Five gears in each robot are kept on their shafts by an M8 screw in the shaft's end, and each screw needs something under its head that reaches the gear. On three motor shafts the gear's hub has a 28 mm bore and ends 1 mm beyond the shaft; in two of these hubs that face lies at the bottom of a 45 mm recess. On the other two shafts the bore is 17 mm and the face is open, with a cover 15 mm above it. These are spur gears, so no thrust acts, only vibration and frequent reversing in grease. One part should serve all five places, which makes 1,500 a year.

One washer for five places has to suit the tightest recess and the widest bore. At 44 mm it drops into the 45 mm recess, and on the 28 mm bore it still bears on a ring about 8 mm wide.

The hole is 9 mm, for an M8 screw with some play; nothing needs centring here. It is 5 mm thick, because it has to bridge from the 13 mm screw head to the edge of the 28 mm bore. A common thin washer would dish into the 1 mm gap over the shaft's end and lose its grip. With the 8 mm screw head on it, 2 mm remain to the cover.

It is turned from C45 bar, parted off and faced, then tumbled and blackened. All edges have 0.5 mm chamfers and both sides are alike, so it can go in either way up, even at the bottom of a recess.

The part in build123d (millimetres):

```python
"""End washer."""

import math
from typing import NamedTuple
from build123d import *

X, Y, Z = Vector(1, 0, 0), Vector(0, 1, 0), Vector(0, 0, 1)


def frame(at, way):
    """A plane at a point, with its z along way."""
    return Plane(at, Y if abs(way.X) > 0.9 else X, way)


def runs(corners):
    """A closed outline as (start, end, arc centre or None). A corner's third figure is its radius, or its chamfer if negative."""
    turns = []
    for before, corner, after in zip([corners[-1], *corners], corners, [*corners[1:], corners[0]]):
        here, size = Vector(*corner[:2]), corner[2] if len(corner) > 2 else 0
        back, on = ((Vector(*p[:2]) - here).normalized() for p in (before, after))
        half = math.radians(back.get_angle(on)) / 2
        leg = size / math.tan(half) if size > 0 else -size
        centre = here + (back + on).normalized() * (size / math.sin(half)) if size > 0 else None
        turns.append((here + back * leg, here + on * leg, centre))
    steps = [step for turn, following in zip(turns, [*turns[1:], turns[0]]) for step in (turn, (turn[1], following[0], None))]
    return [(a, b, centre) for a, b, centre in steps if (b - a).length > 1e-6]


def outline(corners, plane=Plane.XY):
    """The sketch inside an outline."""
    with BuildSketch(plane) as sketch:
        with BuildLine():
            for a, b, centre in runs(corners):
                if centre is None:
                    Line(a, b)
                else:
                    ThreePointArc(a, centre + ((a + b) / 2 - centre).normalized() * (a - centre).length, b)
        make_face()
    return sketch.sketch


def turned(profile, at=(0, 0, 0), way=Z):
    """A profile of (radius, height) revolved about way."""
    plane = frame(at, way)
    with BuildPart(mode=Mode.PRIVATE) as body:
        revolve(outline(profile, Plane(at, plane.x_dir, -plane.y_dir)), Axis(at, way))
    return body.part


def sleeve(bore, outside, z0, z1, edge=0):
    """The profile of a ring or, without a bore, a disc; its edges chamfered."""
    inner = -edge if bore else 0
    return [(bore / 2, z0, inner), (outside / 2, z0, -edge), (outside / 2, z1, -edge), (bore / 2, z1, inner)]


def machine(features):
    """Takes holes, bores and flats off the part in hand."""
    for feature in features:
        add(feature.cutters(), mode=Mode.SUBTRACT, clean=False)


class Turning(NamedTuple):
    """A round piece about z: its profile of (radius, height), and what is cut into it afterwards."""

    profile: list
    cuts: list = []

    def build(self):
        with BuildPart() as piece:
            add(turned(self.profile))
            machine(self.cuts)
        return piece.part


WASHER_T = 5
END_WASHER = Turning(sleeve(9, 44, 0, WASHER_T, 0.5))

result = END_WASHER.build()
```
